A motor's rear bearing has to slide lengthwise in an aluminium bracket while a spring preloads it. Please design the liner between them.

Measured from the mouth of the bracket's hub:
- Hub bore 36 JS7, 12.5 deep, with a floor. The hub is 41 outside for the first 9.5; beyond that a stiff web surrounds it.
- Ball bearing 32 outside, from 1 to 11. It must never jam, hot or cold.
- Wave spring, 31.5 outside, between bearing and floor, pushing with 85 N.

The bearing carries 198 N sideways at 3000 rpm. Temperature runs from 20 to about 100 °C. The liner must not turn or creep out. We need 30,000 a year.

The seat must keep its size with heat and resist rubbing. Aluminium would open about 0.025 more than the bearing over 77 K, and wear. C45 steel grows as the bearing does.

The bush is turned from tube, then ground inside and outside in one holding so that both stay concentric. It is 12.5 long and fills the hub, so the spring lies in it too.

Outside it measures 36.06 over the first 7 mm. Heating takes about 0.03 of that 0.06 of grip, so it stays tight. From 7.5 on it is relieved to 35.8, because the stiff web there would pinch the bore.

Pressing it in still closes the bore a little. I allow 0.03 for that and grind it to 32.03, so the bearing slides even at the tight end. The wall is about 2 mm. Chamfers of 0.5 at the bore's mouth and on the inner end help bearing and bush to start.

CAD program (CadQuery, mm):

```python
"""Bearing bush. Pressing it in closes its bore by BUSH_CLOSE at most, so that the 6201 always slides in it."""

import cadquery as cq

LEAD_IN = 0.5
BUSH_FIT = 0.06
REAR_BEARING, REAR_BEARING_AT = (12, 32, 10, 18.4), 100  # 6201
WAVE_GAP = 1.5
BUSH_D, BUSH_CLOSE = 36, 0.03  # the rear bearing slides in a steel bush, which neither wears nor opens with the heat as the bracket would
BUSH_GRIP, BUSH_PILOT_D = 7, 35.8  # the bush is tight in the hub only: its inner end is relieved, where the bracket's stiff web would pinch it
REAR_HUB_AT = 99
REAR_FLOOR_AT = REAR_BEARING_AT + REAR_BEARING[2] + WAVE_GAP


def half_section(*points):
    """Half of a round piece's section, as (radius, z), to revolve about z."""
    return cq.Workplane("XZ").polyline(points).close()


inner, outer, pilot, length = (REAR_BEARING[1] + BUSH_CLOSE) / 2, (BUSH_D + BUSH_FIT) / 2, BUSH_PILOT_D / 2, REAR_FLOOR_AT - REAR_HUB_AT
bush = half_section((inner + LEAD_IN, 0), (outer, 0), (outer, BUSH_GRIP), (pilot, BUSH_GRIP + LEAD_IN), (pilot, length - LEAD_IN), (pilot - LEAD_IN, length),
                    (inner, length), (inner, LEAD_IN)).revolve(360, (0, 0), (0, 1))

result = bush
```
